We need 80,000 tyres a year, two for each 70 g toy motorcycle. The axles stand 22.5 mm above the floor and the machine's centre of mass is almost level with them. It must stand upright by itself, yet let a weak drive rock it 16° to either side. Two rim halves slide in from the sides and form a drum 35.6 mm across and 24 mm wide. Each half has twelve ribs 1.3 mm wide, which widen at the middle of the tread into half diamonds, 3.4 mm across and from 21.1 mm radius outward. The frame leaves a radius of 23.6 mm free. Up to 22 N presses on one tyre, on smooth floors.

If the tread is a slice of a ball centred on the axle, leaning hardly lifts the centre of mass, so it takes little force. A flat band 1.2 mm wide on the crown gives the machine its upright stand. At 16° the contact has moved only 22.5 × sin 16° + 0.6 = 6.8 mm sideways, well inside the half width of 11.9 mm.

I mould it in TPE, which grips the floor and stretches over the drum; the bore is 2 % smaller than the drum and holds by that. Twelve grooves take the rims' ribs, so the tyre can't creep round.

Solid pads would be heavy and slow to cool. I hollow each from the bore with pockets 5.4 mm wide and leave 2 mm of tread, but keep the middle 3 mm solid as a band that ties the pads together. Slides form the tread, and the soft pads strip off their cores.

The model, in FreeCAD:

```python
"""Tyre. Twelve pads on a band; the white ribs of the rims slide in between them from both sides."""

import math
import FreeCAD as App
import Part
from FreeCAD import Vector

TYRE_R, TYRE_HALF = 22.5, 11.9
FLAT_HALF = 0.6  # the flat band on the crown, on which the machine stands upright
TYRE_STRETCH = 0.02  # its bore is so much smaller than the rim
GROOVES = 12
TREAD_T, PAD_HOLLOW_W = 2.0, 5.4  # the pads are hollow from the bore
GROOVE_W = 1.3  # the rims' ribs fill at this width
WING_R, WING_W = 21.1, 3.4  # diamonds on the crown; their needle points would not fill
BAND_HALF = 1.5
RIM_R = 17.8
RIM_HALF = 12.0

ORIGIN = Vector(0, 0, 0)
Z_AXIS = Vector(0, 0, 1)


def crowned(sink):
    """The tread, lowered by sink: two slices of a ball with the flat band between them."""
    r = TYRE_R - sink
    edge = math.sqrt(r**2 - (TYRE_HALF - FLAT_HALF) ** 2)
    half_angle = math.asin((TYRE_HALF - FLAT_HALF) / r) / 2
    arcs = [
        Part.Arc(
            Vector(r, 0, side * FLAT_HALF),
            Vector(r * math.cos(half_angle), 0, side * (FLAT_HALF + r * math.sin(half_angle))),
            Vector(edge, 0, side * TYRE_HALF),
        ).toShape()
        for side in (-1, 1)
    ]
    flat = Part.makeLine(Vector(r, 0, -FLAT_HALF), Vector(r, 0, FLAT_HALF))
    top = Part.makeLine(Vector(edge, 0, TYRE_HALF), Vector(0, 0, TYRE_HALF))
    middle = Part.makeLine(Vector(0, 0, TYRE_HALF), Vector(0, 0, -TYRE_HALF))
    bottom = Part.makeLine(Vector(0, 0, -TYRE_HALF), Vector(edge, 0, -TYRE_HALF))
    profile = Part.Wire([flat, arcs[1], top, middle, bottom, arcs[0]])
    return Part.Face(profile).revolve(ORIGIN, Z_AXIS, 360)


def wing():
    """Half a diamond on +X, running out past the tread to cut it."""
    flank = [(WING_W / 2, 0), (WING_W / 2, 0.3), (GROOVE_W / 2, BAND_HALF)]
    section = flank + [(-y, z) for y, z in flank[::-1]]
    points = [Vector(WING_R, y, z) for y, z in section]
    return Part.Face(Part.makePolygon(points + points[:1])).extrude(Vector(2, 0, 0))


def rib():
    """The cutter for one rib of a rim, on +X and running out past the tread: a blade that ends in half a diamond."""
    blade = Part.makeBox(
        WING_R + 2 - (RIM_R - 1), GROOVE_W, RIM_HALF - BAND_HALF,
        Vector(RIM_R - 1, -GROOVE_W / 2, BAND_HALF),
    )
    return wing().fuse(blade).removeSplitter()


# The ball's seam is turned to -X, clear of the hollow
hollow = crowned(TREAD_T).rotated(ORIGIN, Z_AXIS, 180).common(
    Part.makeBox(
        TYRE_R - (RIM_R - 2), PAD_HOLLOW_W, TYRE_HALF - TREAD_T - BAND_HALF,
        Vector(RIM_R - 2, -PAD_HOLLOW_W / 2, BAND_HALF),
    )
)
hollows = [hollow, hollow.mirror(ORIGIN, Z_AXIS)]

groove = rib()
groove = groove.fuse(groove.mirror(ORIGIN, Z_AXIS)).removeSplitter()

tyre = crowned(0)
tyre = tyre.cut(Part.makeCylinder(RIM_R * (1 - TYRE_STRETCH), 2 * TYRE_HALF, Vector(0, 0, -TYRE_HALF)))
for i in range(GROOVES):
    tyre = tyre.cut(groove.rotated(ORIGIN, Z_AXIS, i * 360 / GROOVES))
for i in range(GROOVES):
    for half in hollows:
        tyre = tyre.cut(half.rotated(ORIGIN, Z_AXIS, (i + 0.5) * 360 / GROOVES))

result = tyre.removeSplitter()
Part.show(result)
```
